Part: the top member along each side of a robot's lower frame. Quantity: 120 a year, two per robot.

x runs along the robot from its middle.
- It stands on three 20 x 20 mm uprights at x −95, 105 and 290, each with an M5 thread 15 mm deep in its top end.
- The drive wheel reaches back to x −115 and must come out sideways past the rail's front end.
- A cover lies flat on top and is held by M4 screws at x −65, 5, 75, 140, 210 and 280. Skin panels are screwed to the outer face, also M4; their places may change.
- A rubber buffer strip is held under the rail between the second and third uprights. A rocking beam pushes up on it with 680 N, doubled over bumps, shared between x 170 and x 274.
- Dry indoor use.

Screws arrive from the top and the outside, a buffer from below, and the panel places may move. Slotted 20 x 20 mm profile in 6063-T6 offers a slot on every face, so none of these needs a hole. It is sawn, counterbored and anodised.

The length is 405 mm, from x −105 to 300. The front end is flush with the first upright and leaves 10 mm to the wheel.

Only the joints with the uprights need machining. At each one a 9 mm counterbore goes 6.5 mm down to the profile's core, with a 5.5 mm hole through it. The M5 head sinks below the cover's seat and clamps on solid metal instead of the slot's lips.

The beam's push at double weight is 680 N at each of two places. Between uprights 185 mm apart it bends the rail by about 33 N m. With a section modulus near 0.7 cm³ that is about 47 MPa.

The part in OpenSCAD (millimetres):

```openscad
/*
Lower side rail. It ends behind the drive wheel, which comes out sideways.

Here x = 0 is the middle of the rail, which lies at x 97.5 on the robot.
*/

$fn = 96;
eps = 0.01;

CLEAR_5 = 5.5;
PROFILE = 20;
SLOT = 6.2;
LIP = 1.8;
CAVITY = 11;
SLOT_DEPTH = 6.5;
CORE_BORE = 4.2;
PROFILE_R = 1;
COUNTERBORE = 9;
CORNER_POST_X = 290;
DOOR_POST_XS = [-95, 105];
POST_XS = [DOOR_POST_XS[0], DOOR_POST_XS[1], CORNER_POST_X];
LOWER_RAIL_L = CORNER_POST_X - DOOR_POST_XS[0] + PROFILE;
LOWER_RAIL_X = (CORNER_POST_X + DOOR_POST_XS[0]) / 2;

LOWER_RAIL_BORES = [for (x = POST_XS) x - LOWER_RAIL_X];

// One slot of the profile, open towards +y.
module slot() {
    half = PROFILE / 2;
    core = half - SLOT_DEPTH;
    foot = core - 1.05;
    wing = [
        [SLOT / 2, half + eps],
        [SLOT / 2, half - LIP],
        [CAVITY / 2, half - LIP],
        [CAVITY / 2, core + CAVITY / 2 - foot],
        [foot, core]
    ];
    polygon(concat(wing, [for (i = [len(wing) - 1 : -1 : 0]) [-wing[i][0], wing[i][1]]]));
}

// The section of 20 mm slot-6 profile.
module profile_section() {
    difference() {
        offset(r = PROFILE_R) offset(delta = -PROFILE_R)
            square(PROFILE, center = true);
        for (a = [0 : 90 : 270])
            rotate(a) slot();
        circle(d = CORE_BORE);
    }
}

// A counterbored hole down through the rail.
module seat() {
    translate([0, 0, PROFILE / 2 - SLOT_DEPTH])
        cylinder(d = COUNTERBORE, h = SLOT_DEPTH + eps);
    cylinder(d = CLEAR_5, h = PROFILE + 2 * eps, center = true);
}

difference() {
    rotate([90, 0, 90])
        linear_extrude(height = LOWER_RAIL_L, center = true)
            profile_section();
    for (x = LOWER_RAIL_BORES)
        translate([x, 0, 0]) seat();
}
```
